- Joins an exoskeleton's hip to its thigh rod and lets the thigh swivel 20° each way. 400 a year.
- Datum: hip axis, heights downward, on the leg's line.
- From above: a 14 mm steel spindle with a 1 mm fillet under its collar. The collar ends at 18.8 and the spindle at 45.5. It runs in two bushes, 14 x 16 x 10 mm.
- The spindle has a notch in its rear, 3.2 mm high, centred at 32.75, with its flat 4 mm off the axis. A hardened 3 mm dowel across it must keep the spindle in and stop the swivel.
- From below: a 14 mm rod, which goes in 19 mm and has a fore-and-aft hole for a 3 mm dowel, 9 mm from its top. A thrust washer, 15 mm across and 1.5 thick, lies between rod and spindle.
- Greatest load: 900 N down and 110 N m sideways.
- Rain and dust, no grease.

The sideways moment rules. The lower bush ends level with the spindle and the upper one starts 1 mm below the sleeve's top, clear of the spindle's fillet. Their middles are then 15.5 mm apart, and each takes 110 / 0.0155 = 7.1 kN. The dowel passes through the 5.5 mm between them, 7.2 mm behind the axis, where the notch's flat meets it after 20°.

I mill the sleeve from 7075 bar, 20 mm square with 6 mm corners and 47 mm long. Round the 16 mm bore the flats keep 2 mm of wall, and the corners more: 110 N m gives about 140 MPa. The bore steps down to 14 mm for the rod, and the thrust washer lands on this step and the rod's end, so the 900 N go straight down. Both dowel holes are reamed in a jig, since the swivel's limits hang on the first.

The part in CadQuery (millimetres):

```python
"""Hip sleeve. Its top is z = 0, 19 mm below the hip axis; z points up and y forward."""

from math import asin, cos, pi, radians
import cadquery as cq

GRIP = 0.02  # off a hole that holds a dowel
LEAD = 0.4
SWIVEL = 20
HIP_SLEEVE = (20, 47, 6)
SLEEVE_DROP = 19
SPINDLE_D = 14
SWIVEL_BUSH = (14, 16, 10)
NOTCH_Z = -32.75
NOTCH_FLAT = 4
DOWEL = 3
SWIVEL_PIN = SPINDLE_D / 2 * cos(pi / 2 - asin(2 * NOTCH_FLAT / SPINDLE_D) - radians(SWIVEL)) + DOWEL / 2
ROD_D = 14
ROD_SOCKET = 19
ROD_PIN_AT = 9


across, length, corner = HIP_SLEEVE
sleeve = (
    cq.Workplane("XY")
    .rect(across, across)
    .extrude(-length)
    .edges("|Z")
    .fillet(corner)
    .faces(">Z")
    .workplane()
    .cboreHole(ROD_D, SWIVEL_BUSH[1], length - ROD_SOCKET)
)
# the bores are the widest circles on the end faces
for end in (">Z", "<Z"):
    sleeve = sleeve.faces(end).edges("%CIRCLE").edges(cq.selectors.RadiusNthSelector(-1)).chamfer(LEAD)

swivel_pin = (
    cq.Workplane("YZ")
    .center(-SWIVEL_PIN, SLEEVE_DROP + NOTCH_Z)
    .circle((DOWEL - GRIP) / 2)
    .extrude(across, both=True)
)
rod_pin = (
    cq.Workplane("XZ")
    .center(0, ROD_SOCKET - length - ROD_PIN_AT)
    .circle((DOWEL - GRIP) / 2)
    .extrude(across, both=True)
)

result = sleeve.cut(swivel_pin).cut(rod_pin)
```
